The left of a percussion robot's two side plates stands 17 mm from its drive axis and carries the drive and two shoulders, outdoors, ten a year. With y from that axis and z from the floor, it meets M8 pivot bolts at y ±83, z 40.5, about 50 N each; M8 leg bolts at y 0, z 8.5 and 223.5; leg tongues 9 thick at y ±26.3, filling z 0 to 16 and 216 to 232; a 42.3 square motor, z 172 to 211; and two shelves on 2.9 mm screws at y ±9, one 64 wide at z 163 to 172, one 50 wide at z 21 to 36. Shoulder tails sweep 50 mm round the pivots, one tail's pin reaching its inner plane; outside go cable screws at y -4, z 62 and y 31, z 108 and 132, and a switch lead passes at y -29.5, z 25; the arms' leads are tied to the plate at y ±45, z 87.5 and 186.5.

The motor decides the depth of this plate. Half its width is 21.15 mm and the plate's face stands at 17, so it needs a pocket 4.15 mm deep. In 9 mm plywood that leaves 4.85 mm, enough for the shelf screws' heads to pull on.

The two shelves get housings of the same depth, 0.1 mm wider than the sheets, so they carry load on wood and the screws only hold them in. Plywood strays from its nominal thickness by more than that 0.1 mm, so each batch is measured, and PLY and THICK_PLY are set to it before cutting. Round each pivot a pocket of 53 mm radius and 2 mm depth frees the tail and its pin.

All pockets open on the inner face, so the router cuts them in one set-up. Inside corners of notches and housings have 1.6 mm reliefs for a 3 mm cutter, so square tongues seat fully. The outline narrows between motor and pivots, and swells to 31 mm radius lobes round the pivot bolts.

The model, in CadQuery:

```python
"""Left body plate."""

from math import cos, radians, sin, sqrt
import cadquery as cq

PLY = 9
THICK_PLY = 15
FIT = 0.1  # a mortise or housing is so much wider than what it takes
RELIEF_R = 1.6  # corner relief for a 3 mm cutter
LEAD_IN = 0.5
M8_HOLE = 8.5
TAPPING_PILOT = 2
TAPPING_HOLE = 3.2
HEIGHT = 232
BODY_IN = 17  # centre to a body plate's inner face
BODY_OUT = BODY_IN + PLY
NOTCH = 16  # depth of the notches that take the legs' tongues
TIE_EDGE = 8.5  # leg bolts from the top and bottom edges
TIE_Z = (TIE_EDGE, HEIGHT - TIE_EDGE)
PIVOT_Y, PIVOT_Z = 83, 40.5
LOBE_R = 31
SWEEP_R, SWEEP_DEPTH = 53, 2  # pocket that clears a shoulder
GROOVE_R, GROOVE_W, GROOVE_DEPTH, GROOVE_FROM, GROOVE_ARC = 57.5, 3.6, 1, 22, 19
LEAD_HOLE_D, LEAD_HOLE_Y, LEAD_HOLE_Z = 6.5, 45, (87.5, 186.5)  # left plate, for the arms' leads and their ties
BODY_CROWN = [(31, HEIGHT), (43, 221.5), (51, 207.5), (55, 191.5)]
BODY_WAIST = [BODY_CROWN[-1], (47.5, 175), (42, 157), (40.5, 141), (42, 121), (46, 102), (52, 85), (61, 71), (73, 65), (PIVOT_Y, PIVOT_Z + LOBE_R)]
BODY_FOOT = [(PIVOT_Y, PIVOT_Z - LOBE_R), (72, 11), (59, 13.5), (49, 9.5), (42, 2.5), (36, 0)]  # the sole
LEG_IN = 21.8  # centre to a truss plate's inner face
MOTOR_W = 42.3
MOTOR_L = 39
SHELF_Z, SHELF_Y, SHELF_CORNER = 163, 35, 3
SHELF_TONGUE = SHELF_Y - SHELF_CORNER
MOTOR_Z = SHELF_Z + PLY
HOUSING_DEPTH = MOTOR_W / 2 - BODY_IN  # the upper leg bolt runs through both side plates and clamps them onto the motor
FOOT_TOP = 36
FOOT_Y = 25
FOOT_MIDDLE = FOOT_TOP - THICK_PLY / 2
HOUSINGS = [(2 * SHELF_TONGUE, PLY, SHELF_Z + PLY / 2), (2 * FOOT_Y, THICK_PLY, FOOT_MIDDLE)]  # width, height, middle
HOUSING_CORNER = 1  # the chamfer mill runs so far inside the walls
FRAME_SCREW_Y = (-9, 9)
FRAME_SCREWS = [(y, z) for _, _, z in HOUSINGS for y in FRAME_SCREW_Y]
SWITCH_LEAD_D, SWITCH_LEAD_AT = 3.5, (-29.5, 25)  # hole in the left plate
CLIP_SCREW = (-4, 62)
PLUG_BARREL_D = 13
PLUG_END = (-BODY_OUT - PLUG_BARREL_D / 2, 24, 120)
SADDLE_HOLES = 24
SADDLE_Y = 31
SADDLE_SCREWS = [(SADDLE_Y, PLUG_END[2] + s * SADDLE_HOLES / 2) for s in (-1, 1)]


def relief(x, y, toward_x, toward_y):
    """Centre of the relief for the inside corner at x, y, whose opening lies toward the given signs."""
    step = (RELIEF_R - 0.1) / sqrt(2)
    return (x + toward_x * step, y + toward_y * step)


def mortise(width, height, depth):
    """A rectangular mortise with its play and four corner reliefs."""
    w, h = width + FIT, height + FIT
    return (
        cq.Workplane("YZ")
        .rect(w, h)
        .extrude(-depth)
        .pushPoints([relief(i * w / 2, k * h / 2, -i, -k) for i in (-1, 1) for k in (-1, 1)])
        .circle(RELIEF_R)
        .extrude(-depth)
    )


def body_plate():
    """The left body plate with its inner face on x = 0."""
    plate = (
        cq.Workplane("YZ")
        .moveTo(0, HEIGHT)
        .lineTo(*BODY_CROWN[0])
        .spline(BODY_CROWN[1:], includeCurrent=True)
        .spline(BODY_WAIST[1:], includeCurrent=True)
        .threePointArc((PIVOT_Y + LOBE_R, PIVOT_Z), BODY_FOOT[0])
        .spline(BODY_FOOT[1:], tangents=[(-1, 0), (-1, 0)], includeCurrent=True)
        .lineTo(0, 0)
        .close()
        .extrude(-PLY)
    )
    notch_y = LEG_IN + PLY / 2
    for z in (0, HEIGHT):
        plate = plate.cut(mortise(PLY, 2 * NOTCH, PLY).translate((0, notch_y, z)))
    pivots = [(s * PIVOT_Y, PIVOT_Z) for s in (-1, 1)]
    plate = (
        plate.mirror("XZ", union=True)
        .pushPoints(pivots + [(0, z) for z in TIE_Z])
        .circle(M8_HOLE / 2)
        .cutBlind(-PLY)
        .pushPoints(pivots)
        .circle(SWEEP_R)
        .cutBlind(-SWEEP_DEPTH)
    )
    # The motor is wider than the body's gap and sits in a pocket above the shelf's housing
    motor_pocket = (
        cq.Workplane("YZ", origin=(0, 0, MOTOR_Z + MOTOR_L / 2))
        .rect(MOTOR_W + 0.7, MOTOR_L + 4)
        .extrude(-HOUSING_DEPTH)
        .edges("|X")
        .fillet(RELIEF_R)
    )
    plate = plate.cut(motor_pocket)
    for width, height, z in HOUSINGS:
        plate = plate.cut(mortise(width, height, HOUSING_DEPTH).translate((0, 0, z)))
    # Lead-ins round the housings and the pivot holes
    for width, height, z in HOUSINGS:
        rim = (
            cq.Sketch()
            .rect(width + FIT + 2 * LEAD_IN, height + FIT + 2 * LEAD_IN)
            .vertices()
            .fillet(HOUSING_CORNER + LEAD_IN)
        )
        plate = plate.cut(cq.Workplane("YZ", origin=(0, 0, z)).placeSketch(rim).extrude(-LEAD_IN, taper=45))
    return (
        plate.edges("%CIRCLE")
        .filter(lambda e: abs(2 * e.radius() - M8_HOLE) < 1e-3 and abs(e.Center().x + SWEEP_DEPTH) < 1e-3)
        .chamfer(LEAD_IN)
    )


def groove_point(radius, angle, along=0):
    """A point at this radius and angle about the left pivot, moved along the tangent."""
    a = radians(angle)
    return (-PIVOT_Y + radius * cos(a) - along * sin(a), PIVOT_Z + radius * sin(a) + along * cos(a))


plate = (
    body_plate()
    .pushPoints([(s * LEAD_HOLE_Y, z) for s in (-1, 1) for z in LEAD_HOLE_Z])
    .circle(LEAD_HOLE_D / 2)
    .cutBlind(-PLY)
    .pushPoints([SWITCH_LEAD_AT])
    .circle(SWITCH_LEAD_D / 2)
    .cutBlind(-PLY)
    .pushPoints(FRAME_SCREWS)
    .circle(TAPPING_HOLE / 2)
    .cutBlind(-PLY)
    .pushPoints([CLIP_SCREW, *SADDLE_SCREWS])
    .circle(TAPPING_PILOT / 2)
    .cutBlind(-PLY)
)

groove_in, groove_out = GROOVE_R - GROOVE_W / 2, GROOVE_R + GROOVE_W / 2
groove_mid, groove_to = GROOVE_FROM + GROOVE_ARC / 2, GROOVE_FROM + GROOVE_ARC
groove = (
    cq.Workplane("YZ")
    .moveTo(*groove_point(groove_out, GROOVE_FROM))
    .threePointArc(groove_point(groove_out, groove_mid), groove_point(groove_out, groove_to))
    .threePointArc(groove_point(GROOVE_R, groove_to, GROOVE_W / 2), groove_point(groove_in, groove_to))
    .threePointArc(groove_point(groove_in, groove_mid), groove_point(groove_in, GROOVE_FROM))
    .threePointArc(groove_point(GROOVE_R, GROOVE_FROM, -GROOVE_W / 2), groove_point(groove_out, GROOVE_FROM))
    .close()
    .extrude(-GROOVE_DEPTH)
)

result = plate.cut(groove).cut(groove.mirror("XZ"))
```
